Two stays hold up the front of a plastic safety hoop on a clay thrower; one design serves both sides.

Each runs from a steel ear on the throwing head to the hoop, which is a 10 mm tube. Taking the ear's hole as datum, the hole in the hoop lies 263 mm away in a straight line. An M4 screw goes through at each end. The two screws are parallel and square to the stay. The ear is 3 mm thick and 18 mm wide.

When the head is tilted by up to 10 degrees either way, the stays carry the hoop along and bend it. Otherwise they bear only the hoop's weight and the odd knock from a boot. They stay out in the rain. At two per machine, we need 6,000 a year.

A plain rod is enough for such light loads, and it needs no welded end fittings. I take 6 mm S235 rod, straight, cropped to length and zinc plated.

Each end is pressed flat over 16 mm, to 2.4 mm thick and about 11.8 mm wide. That keeps the rod's cross-section and gives the screws a flat seat that fits within the ear. Both flats lie in the same plane, because the screws are parallel.

The 4.5 mm holes are 263 mm apart and sit 7 mm from the ends, about one and a half hole diameters, so that piercing does not split the tip. Since the stay is the same from either end, it cannot be fitted the wrong way round.

CAD program (FreeCAD, mm):

```python
"""Stay, lying along z. The origin is midway between its two holes, not at the ear's hole; the holes run along x."""

import FreeCAD as App
import Part
from FreeCAD import Vector

CLEAR = {3: 3.4, 4: 4.5, 5: 5.5, 6: 6.6, 8: 9}  # clearance holes, by thread
STAY_D = 6
STAY_FLAT = 16
STAY_END = 7
STAY_L = 262.802  # between the two holes


def flattened(d, flat, end, hole):
    """A rod's pressed end, about its hole: the tip lies toward +z and the hole along x."""
    x, y, z = 0.2 * d, 0.98 * d, end - flat
    rect = Part.makePolygon(
        [
            Vector(-x, -y, z),
            Vector(x, -y, z),
            Vector(x, y, z),
            Vector(-x, y, z),
            Vector(-x, -y, z),
        ]
    )
    circle = Part.Wire(Part.makeCircle(d / 2, Vector(0, 0, z - 1.2 * d)))
    neck = Part.makeLoft([rect, circle], True)
    blade = Part.makeBox(2 * x, 2 * y, flat, Vector(-x, -y, z))
    bore = Part.makeCylinder(hole / 2, 2 * d, Vector(-d, 0, 0), Vector(1, 0, 0))
    return neck.fuse(blade).cut(bore)


eye = flattened(STAY_D, STAY_FLAT, STAY_END, CLEAR[4])

half = STAY_L / 2 + STAY_END - STAY_FLAT - 1.2 * STAY_D
rod = Part.makeCylinder(STAY_D / 2, 2 * half, Vector(0, 0, -half))
top = eye.translated(Vector(0, 0, STAY_L / 2))
bottom = eye.rotated(Vector(0, 0, 0), Vector(1, 0, 0), 180).translated(
    Vector(0, 0, -STAY_L / 2)
)
stay = rod.fuse(top).fuse(bottom).removeSplitter()

result = stay
Part.show(result)
```
